- Finishes the thin upper edge of a ball bowl. Children reach over it and balls roll in across it.
- Datum: the bowl's upper edge, a level rounded oblong of 291.4 × 202.4 mm outside with 69.2 mm corners. The wall is 2.5 mm thick and leans in slightly below.
- The bowl has a 2.6 mm hole in the middle of each of its four sides, 6 mm below the edge.
- A column of 46 mm diameter stands 21.8 mm behind the bowl's rear edge, in line with the hole there.
- The bowl lifts off its neck once the stirring bar inside it and three screws at its foot are out.
- Load: hands and balls only.
- It must hide the edge from both sides and come off for cleaning.
- Indoors; 1,500 a year.

The rim is a closed ring that hooks over the bowl's edge. I mould it in ABS as an upside-down channel of 297 × 208 mm. That is 2.8 mm beyond the bowl on each side and well clear of the column.

The outer skirt reaches 11 mm below the bowl's edge and covers the holes in its wall. The inner lip hangs only 4 mm below the edge, enough to hide it. The 7 mm groove between them takes the wall without forcing it. The upper edges are rounded, 4 mm outside and 3 mm inside, for arms and balls.

At each of the four holes a lug hangs inside the bowl's wall. A small tapping screw goes through skirt and wall into the lug, so the wall is held between them and the rim cannot lift. The rear screw faces the column, with 19 mm between rim and column and 17 mm behind the screw's head. That is too little for a screwdriver, so the rim cannot come off while the bowl is in place. It is screwed on before the bowl goes on its neck, and for cleaning the bowl comes off first. These holes lie across the mould's pull, so they are drilled in a jig, which is cheaper than four slides.

The part in CadQuery (millimetres):

```python
"""Bowl rim. The bowl's upper edge is at z = 176 and its middle at x = 15.5, y = 0; the column stands toward -x."""

import math
import cadquery as cq

WALL = 2.5  # of the mouldings
DRAFT = 1.0
SLIGHT = 0.6  # draft on ribs, bosses and in bores
PILOT = {2.2: 1.75}  # for tapping screws in plastic
CLEAR = {2.2: 2.6}
RIM_BOX, RIM_CORNER, RIM_Z0, RIM_Z1, RIM_W, RIM_SCREW_Z = (-133, 164, -104, 104), 72, 165, 179, 12, 170
RIM_LUG = (6.2, 13.6)  # from the rim's outside


def lean(height, draft=DRAFT):
    return height * math.tan(math.radians(draft))


RIM_MIDDLE = (RIM_BOX[0] + RIM_BOX[1]) / 2
RIM_SCREWS = [
    ((RIM_BOX[0], 0), (1, 0, 0)),
    ((RIM_BOX[1], 0), (-1, 0, 0)),
    ((RIM_MIDDLE, RIM_BOX[2]), (0, 1, 0)),
    ((RIM_MIDDLE, RIM_BOX[3]), (0, -1, 0)),
]
RIM_HOLES = [(PILOT[2.2], RIM_LUG[1] + 1.5), (CLEAR[2.2], 4)]


def rim_prism(inset, z0, z1, draft):
    """The rim's outline, moved in by the inset and extruded from z0 to z1. It narrows by the draft on its way."""
    profile = (
        cq.Sketch()
        .rect(RIM_BOX[1] - RIM_BOX[0] - 2 * inset, RIM_BOX[3] - RIM_BOX[2] - 2 * inset)
        .vertices()
        .fillet(RIM_CORNER - inset)
        .reset()
    )
    return cq.Workplane("XY", origin=(RIM_MIDDLE, 0, z0)).placeSketch(profile).extrude(z1 - z0, taper=draft)


def lug(at, way, x0, x1, width, z0, z1):
    """A block that hangs from z0 down to z1, x0 to x1 from the rim's outside."""
    plane = cq.Plane(origin=(*at, z0), xDir=way, normal=(0, 0, -1))
    return cq.Workplane(plane).center((x0 + x1) / 2, 0).rect(x1 - x0, width).extrude(z0 - z1, taper=DRAFT)


roof, lip = 176, RIM_SCREW_Z + 2

rim = rim_prism(0, RIM_Z0, RIM_Z1, DRAFT).faces(">Z").edges().fillet(4)
rim = rim.cut(rim_prism(RIM_W, RIM_Z0, RIM_Z1, -DRAFT))
mouth = rim.faces(">Z").val().innerWires()[0].Edges()
rim = rim.newObject(mouth).fillet(3)

rim = rim.cut(rim_prism(WALL, RIM_Z0, lip, SLIGHT))
groove = rim_prism(WALL + lean(lip - RIM_Z0, SLIGHT), lip, roof, SLIGHT).cut(
    rim_prism(RIM_W - WALL, lip, roof, -DRAFT)
)
rim = rim.cut(groove)

# lugs inside the bowl's wall take the screws
for at, way in RIM_SCREWS:
    rim = rim.union(lug(at, way, RIM_LUG[0], RIM_W - 1.5, 5.4, roof, lip))
for at, way in RIM_SCREWS:
    rim = rim.union(lug(at, way, RIM_LUG[0] + 0.1, RIM_LUG[1], 5.2, lip, RIM_Z0 + 2))

for at, way in RIM_SCREWS:
    plane = cq.Plane(origin=(*at, RIM_SCREW_Z), xDir=(0, 0, -1), normal=way)
    for d, depth in RIM_HOLES:
        rim = rim.cut(cq.Workplane(plane).workplane(offset=-0.5).circle(d / 2).extrude(depth + 0.5))

result = rim
```
